Warm air leaves a reader's dark measuring chamber down through a slot in its floor, and this piece keeps room light that comes up the slot from reaching the photodiodes. The datum is the midpoint of two M3 threads in the floor, 70 mm apart, with x towards the photodiodes: the slot runs from x −41 to −25 mm and 40 mm to either side, an air box begins at x 13 mm, the chamber's end wall stands at x −62 mm, and a drawer passes 22 mm above the floor. It bears no load but its own weight, in damp air of up to 45 °C; the yearly need is 1,500.

Light must be blocked while air still passes, so the slot gets a roof that is closed only towards the photodiodes. A strip bent to a Z does this with two bends: a foot on the floor, an upright at x −12 mm, and a roof that runs back to x −53 mm.

The roof reaches 12 mm past the slot's far edge and 8 mm past each end, so light coming straight up strikes its underside. Its black anodised surface absorbs much of what would bounce on. Between the roof's open edge and the end wall there is 9 x 96 = 864 mm² for air, less than the slot's 1,270 mm². Both ends are therefore open too and add 2 x 14 x 41 = 1,148 mm², which makes 2,012 mm² in all.

The roof's top is 15.5 mm up, 6.5 mm below the drawer. The foot points away from the roof, so a screwdriver reaches both screws from above.

With no load to carry, 1.52 mm sheet is enough. It is laser-cut 5052-H32, which takes the 1.6 mm inside radius of both bends without cracking.

The part in OpenSCAD (millimetres):

```openscad
// Exhaust shield.

$fn = 96;

SHEET = 1.52;
BEND_R = 1.6;
M3_CLEAR = 3.4;
EXHAUST_X = 72;
SHIELD_X = 105;
SHIELD_SCREWS = [-35, 35];

WIDTH = 96;
FRONT = 6;
WEB_X = -12;
BACK = EXHAUST_X - SHIELD_X - 20;
RISE = 14;
eps = 0.01;

// Points of an arc around c, from angle a to angle b.
function arc(c, r, a, b, n = $fn / 4) =
    [for (i = [0 : n]) c + r * [cos(a + (b - a) * i / n), sin(a + (b - a) * i / n)]];

// The section of the bent sheet, x along the part and y up.
module section() {
    low = [WEB_X + BEND_R + SHEET, BEND_R + SHEET];
    high = [WEB_X - BEND_R, RISE - BEND_R];

    polygon(concat(
        [[FRONT, 0]],
        arc(low, BEND_R + SHEET, 270, 180),
        arc(high, BEND_R, 0, 90),
        [[BACK, RISE], [BACK, RISE + SHEET]],
        arc(high, BEND_R + SHEET, 90, 0),
        arc(low, BEND_R, 180, 270),
        [[FRONT, SHEET]]
    ));
}

module shield() {
    difference() {
        rotate([90, 0, 0])
            linear_extrude(WIDTH, center = true)
                section();

        for (y = SHIELD_SCREWS)
            translate([0, y, -eps])
                cylinder(d = M3_CLEAR, h = SHEET + 2 * eps);
    }
}

shield();
```
